Across the underside of a slatted outdoor table top, this piece ties seven slats together at mid-span, so that a pot of up to 400 N on one slat is shared with its neighbours. The slats are 53.5 mm wide and 10 mm thick, at a pitch of 57.75 mm centred on the top's middle, 400 mm overall, and each takes two 3.5 × 16 mm countersunk screws placed 14.4 mm either side of its centre line. The screws should go 7 mm into the slat, and the piece mustn't show beyond the outer slats; 20,000 a year are wanted.

Nothing supports this piece from below, so it only needs enough stiffness to pass load between slats. I use an acacia strip 22 mm wide and 12 mm thick, cross-cut to 390 mm, which stops 5 mm short of the top's edge at each end.

A 16 mm screw through 12 mm of wood would reach only 4 mm into the slat. I sink the heads 3 mm deep in 8 mm recesses, and the points then go in the wanted 7 mm. The 14 holes fall in one straight row, 28.9 mm apart, which suits a boring jig. They have 4 mm clearance, so the screws pull the slats tight, and 7 mm of wood stays on each side of a recess. Beyond the two end recesses only 3.3 mm is left, so the driver's clutch must be set low enough that the screw heads don't split the ends. The long edges are rounded by 2 mm.

The model, in OpenSCAD:

```openscad
// Centre batten, upside down: z = 0 lies against the slats' underside, and x runs across the slats from the top's middle.

$fn = 96;

TOP = 400;
SLATS = 7;
SLAT_W = 53.5;
SLAT_PITCH = (TOP - SLAT_W) / (SLATS - 1);
EASE = 2;  // radius on the long edges
BATTEN_L = 390;
BATTEN_T = 12;
CENTRE_BATTEN_W = 22;
SCREW_PITCH = SLAT_PITCH / 2;  // two screws to a slat
SLAT_SCREW = [3.5, 16];
SMALL_CLEAR = 4;
RECESS_D = 8;
SLAT_SINK = 3;
SLAT_PLACES = [for (k = [0 : SLATS - 1]) (k - (SLATS - 1) / 2) * SLAT_PITCH];
BATTEN_SCREWS = [for (at = SLAT_PLACES, way = [-1, 1]) at + way * SCREW_PITCH / 2];
eps = 0.01;

// Moulded stock along x, lying on z = 0.
module strip(length, width, thickness, ease) {
    rotate([90, 0, 90])
        linear_extrude(height = length, center = true)
            offset(r = ease)
                offset(delta = -ease)
                    translate([-width / 2, 0])
                        square([width, thickness]);
}

// Recess, 90 degree seat and clearance hole for countersunk screws, from z = top down.
module screw_holes(places, top, screw, clear, sink) {
    head_r = screw[0];  // a head is twice the screw's diameter
    length = screw[1];
    recess = sink + head_r - RECESS_D / 2;
    seat = top - recess;

    for (place = places)
        translate(place)
            rotate_extrude()
                polygon([
                    [0, seat - length],
                    [clear / 2, seat - length],
                    [clear / 2, seat - (RECESS_D - clear) / 2],
                    [RECESS_D / 2, seat],
                    [RECESS_D / 2, top + eps],
                    [0, top + eps]
                ]);
}

difference() {
    strip(BATTEN_L, CENTRE_BATTEN_W, BATTEN_T, EASE);
    screw_holes(
        [for (at = BATTEN_SCREWS) [at, 0, 0]],
        BATTEN_T,
        SLAT_SCREW,
        SMALL_CLEAR,
        SLAT_SINK
    );
}
```
